The joint between a motor box and its flat cover must keep pool water out at 3 m depth, 0.3 bar, for years. It must also pass a leak test with 0.5 bar of air inside.

The groove lies in the box's rim. Its centre line is a rectangle of 131 x 235 mm with corners of 11.5 mm radius. It is 3.8 mm wide at the top, 3.6 mm at the bottom and 2.4 mm deep. The cover closes flush on the rim. Between screws the joint may open by up to 0.3 mm during the leak test.

Dealers open the box for service and must be able to lay the seal back in by hand. One per robot, 30,000 a year.

An endless ring has no butt joint that could leak, so the gasket is pressed in one piece to the groove's own outline, 131 x 235 mm with 11.5 mm corners. It then lies in the groove without being stretched. Silicone recovers well after long squeezing, which suits a joint that is opened and closed again.

The section is a round cord of 3 mm. In the 2.4 mm groove it is squeezed by 0.6 mm, or 20%. If the joint opens by 0.3 mm in the leak test, 0.3 mm is left, still 10%.

Rubber hardly compresses, so the groove must have spare room. The cord fills 7.1 mm² of about 8.9 mm², or 80%, and the cover can close fully on the rim. The mould's flash line is kept off the top and bottom, where the ring seals.

The part in FreeCAD (millimetres):

```python
"""Box gasket."""

import math
import FreeCAD as App
import Part
from FreeCAD import Vector

BOX_X = (35, 161)
BOX_W = 115
BOX_CORNER = 9
GASKET_OUT = 2.5
CORD = 3


def polar(r, degrees, z=0):
    return Vector(r * math.cos(math.radians(degrees)), r * math.sin(math.radians(degrees)), z)


def plan(z, x0, x1, y0, y1, r):
    """A rectangle at height z; its corners have radius r."""
    corners = [Vector(x1 - r, y0 + r, z), Vector(x1 - r, y1 - r, z), Vector(x0 + r, y1 - r, z), Vector(x0 + r, y0 + r, z)]
    arcs = [[c + polar(r, 90 * k + t) for t in (-90, -45, 0)] for k, c in enumerate(corners)]
    return Part.Wire([e for a, b in zip(arcs, arcs[1:] + arcs[:1]) for e in (Part.Arc(*a).toShape(), Part.makeLine(a[2], b[0]))])


def about(middle, half):
    return middle - half, middle + half


def grown(span, by):
    return span[0] - by, span[1] + by


x0, x1 = grown(BOX_X, GASKET_OUT)
y0, y1 = about(0, BOX_W + GASKET_OUT)
corner = BOX_CORNER + GASKET_OUT

path = plan(0, x0, x1, y0, y1, corner)
# the cord's section stands where the path starts, square to it
section = Part.Wire([Part.makeCircle(CORD / 2, Vector(x1 - corner, y0, 0), Vector(1, 0, 0))])
gasket = path.makePipeShell([section], True, False)

result = gasket
Part.show(result)
```
